A sliding link turns the toggle of a switch through this crank. Origin: the pivot's axis, z forward from the toggle frame's front face.
- The pivot ends in a 5.03 mm stub, which is pressed in, with its shoulder at z 0.3
- Two 5 mm dowel pins at x ±13 join the crank to the toggle and are pressed in
- The link moves 22.2 mm in a straight line while the crank swings 50° to each side; it is driven by an 8 mm dowel pin, which this part holds at right angles to the row of the other pins
- The link's middle lies up to z 15.8
- Worst force: 15 N m on the handle against contacts welded at first touch, where the link moves about 22 mm per radian: 15 / 0.022 = 680 N
- Room: z 0 to 6.4, within 24.5 mm of the axis
- 20,000 a year

Stroke and swing fix the arm: 22.2 / (2 x sin 50°) = 14.5 mm from the pivot to the link pin.

The link pulls 13 mm ahead of the crank's middle, so its pin tries to tilt in the hole with 680 x 13 = 8,840 N mm. In a 5 mm plate the edge pressure is 680 / (8 x 5) + 6 x 8,840 / (8 x 5²) = 282 N/mm². A 3 mm plate would see over 700, more than S355 bears. So the crank is 5 mm thick.

The turning moment, at most 680 x 14.5 = 9.9 N m, goes through the two dowel pins with 380 N on each, and not through the press fit on the pivot.

The outline is a T. A bar 40 x 14 mm holds the three holes in line, and an arm 18.4 mm wide leaves 5.2 mm around the link pin's hole. That hole is punched with the blank. The 5 mm holes are no wider than the plate is thick, so they are drilled. All are reamed for the pressed pins.

CAD program (build123d, mm):

```python
"""Output crank. Its back is at z 0 here, which is z 0.3 from the toggle frame's front face."""

from build123d import *

CUT = Mode.SUBTRACT
TIGHT = 0.03
PIN_D = 5
OUTPUT_D = 8
OUTPUT_T = 5
CRANK_R = 13
OUTPUT_R = 14.5
TIGHT_D = PIN_D - TIGHT
OUTPUT_HALF = [(CRANK_R + 7, -7, 6), (CRANK_R + 7, 7, 6), (9.2, 7, 3), (9.2, OUTPUT_R + 9.2, 9)]


def symmetric(half):
    return half + [(-x, y, r) for x, y, r in half[::-1]]


def outline(corners):
    """The face inside corners (x, y, radius)."""
    with BuildSketch(mode=Mode.PRIVATE) as face:
        Polygon(*[c[:2] for c in corners], align=None)
        for x, y, radius in corners:
            if radius:
                fillet(face.vertices().sort_by_distance((x, y, 0))[0], radius)
    return face.sketch


def circles(places, d, mode=Mode.ADD):
    with Locations(*places):
        Circle(d / 2, mode=mode)


def stamping(corners, thickness, holes=(), slots=(), windows=()):
    """A flat blank with round holes (x, y, d), slots (from, to, width) and windows (corners)."""
    with BuildPart() as blank:
        with BuildSketch():
            add(outline(corners))
            for x, y, d in holes:
                circles([(x, y)], d, CUT)
            for a, b, width in slots:
                SlotCenterPoint((Vector(a) + Vector(b)) / 2, b, width, mode=CUT)
            for window in windows:
                add(outline(window), mode=CUT)
        extrude(amount=thickness)
    return blank.part


DRIVE_HOLES = [(-CRANK_R, 0, TIGHT_D), (CRANK_R, 0, TIGHT_D)]
OUTPUT_CRANK = (symmetric(OUTPUT_HALF), OUTPUT_T, [(0, OUTPUT_R, OUTPUT_D - TIGHT), (0, 0, PIN_D), *DRIVE_HOLES])

result = stamping(*OUTPUT_CRANK)
```
